Each leg of a spray drone ends on a skid, and this piece joins the two. The skid is a 12 mm tube of aluminium 7075 with a 1.5 mm wall that runs straight through. Rubber pads on its two ends, which begin about 130 mm beyond the tees, hold its axis 14 mm above the ground; the leg is a 24 mm tube with a 1 mm wall, square to the skid, whose end stands 10 mm from the skid's axis. In a 3 g landing on one side's feet, the leg pushes with 660 N along its length and 110 N across, and the joint stands in mud, wet crop and pesticide all season. Four go on each drone: 40,000 a year.

The joint needs two sockets at right angles, and at 40,000 a year a moulded tee in PA6-GF30 gives both without welding thin tube. Walls are 3 mm, so the tee reaches 9 mm below the skid's axis and is 5 mm off flat ground while the skid is straight. With the drone standing on all four feet, a sixth of the landing's load, the skid bends by under 2 mm and the tee stays clear. In the 3 g landing, 660 N at a pad 130 mm away would bend it by about 10 mm, so the tee comes down on the ground at about 340 N and takes the other 320 N on its underside. The nylon's heavier load is the skid's bending: 340 N at 154 mm from the leg's axis is 52 N m. That presses about 12 MPa into the ends of the skid's 48 mm passage and 11 MPa into those of the leg's 34 mm socket, where it pulls about 45 MPa in the 3 mm walls at the mouth. Damp PA6-GF30 breaks at about 100 MPa, so the tee holds.

The leg goes 34 mm deep and stands on a ledge. 660 N on its 1 mm wall makes about 10 MPa there, which the nylon carries. Below the ledge a conical hollow runs down toward the skid, so that no thick lump forms where the tubes meet. The socket's mouth faces up with a gap of nearly 0.4 mm round the leg, and the glued skid closes the bottom, so without a drain rain and pesticide would collect in this hollow. A 3 mm hole through each side lets them out, parallel to the bolt and 5 mm above the skid's axis. It takes two, as the top of the skid parts the hollow's floor. They lie midway along the skid's passage, on the neutral axis of the bending that the skid passes up through the tee to the leg, where they cost the tee little strength.

The skid's passage is 48 mm long, which spreads the leg's tilting load. Both bores have 0.15 mm of play at their tightest, room for adhesive on the skid, and widen toward their mouths so that the cores draw. An M4 bolt crosses the leg 30 mm above the skid's axis, through bosses that give its head and nut flat seats.

The model, in build123d:

```python
"""Foot tee."""

import math
from typing import NamedTuple
from build123d import *

DRAFT = 1
SIDES = (-1, 1)
SKID_D = 12
LEG_D = 24
LEG_START = 10
TEE_WALL, TEE_PLAY = 3, 0.15
DRAIN_D, DRAIN_Z = 3, 5  # holes into the hollow under the leg, above the skid's axis
CUT = Mode.SUBTRACT


def pegs(places, d, z0, z1, angle=DRAFT, on=Plane.XY):
    """Round bosses or core pins, d across at z0 and narrowing toward z1."""
    tip = d / 2 - abs(z1 - z0) * math.tan(math.radians(angle))
    planes = [Plane((x, y, z0), x_dir=(0.6, 0.8, 0), z_dir=(0, 0, z1 - z0)) for x, y in places]
    return [on.location * (Solid.make_cone(d / 2, tip, abs(z1 - z0), plane) if angle else Solid.make_cylinder(d / 2, abs(z1 - z0), plane)) for plane in planes]


def rod(d, z0, z1, on=Plane.XY, at=(0, 0), angle=0):
    return pegs([at], d, z0, z1, angle, on)[0]


def turned(profile, on=Plane.XY):
    """The profile of (radius, z) points, revolved about z."""
    face = Face(Wire.make_polygon([(0.6 * r, 0.8 * r, z) for r, z in profile]))
    return on.location * Solid.revolve(face, 360, Axis.Z)


class Tee(NamedTuple):
    """A tube runs through along y, and another ends in a socket along z."""
    run_d: float
    run_l: float
    branch_d: float
    start: float
    end: float
    bolt: tuple  # y and z of the cross bolt
    grip: float


FOOT_TEE = Tee(SKID_D, 48, LEG_D, LEG_START, 44, (0, 30), 33)


def tee_socket(size):
    seat = size.branch_d / 2 + TEE_PLAY / 2
    return turned([(0, 1), (min(size.branch_d, size.run_d) / 2 - 2, 1), (seat - 1, size.start), (seat, size.start), (seat + 0.3, size.end), (0, size.end)])


size = FOOT_TEE

r, run = size.branch_d / 2 + TEE_WALL, size.run_d / 2 + TEE_WALL
with BuildPart() as part:
    add(rod(2 * run, -size.run_l / 2, size.run_l / 2, Plane.XZ))
    add(turned([(0, 0), (min(r, run) - 2, 0), (r, size.start - 1), (r, size.end), (0, size.end)]))
    add([rod(10, 0, s * size.grip / 2, Plane.YZ, size.bolt, DRAFT) for s in SIDES])
    add(tee_socket(size), mode=CUT)
    bore, mouth = size.run_d / 2 + TEE_PLAY / 2, size.run_l / 2
    add(turned([(0, -mouth), (bore + 0.25, -mouth), (bore, 0), (bore + 0.25, mouth), (0, mouth)], Plane.XZ), mode=CUT)
    add(rod(4.3, -20, 20, Plane.YZ, size.bolt), mode=CUT)
    add(rod(DRAIN_D, -20, 20, Plane.YZ, (0, DRAIN_Z)), mode=CUT)  # one drain on each side of the skid

result = part.part
```
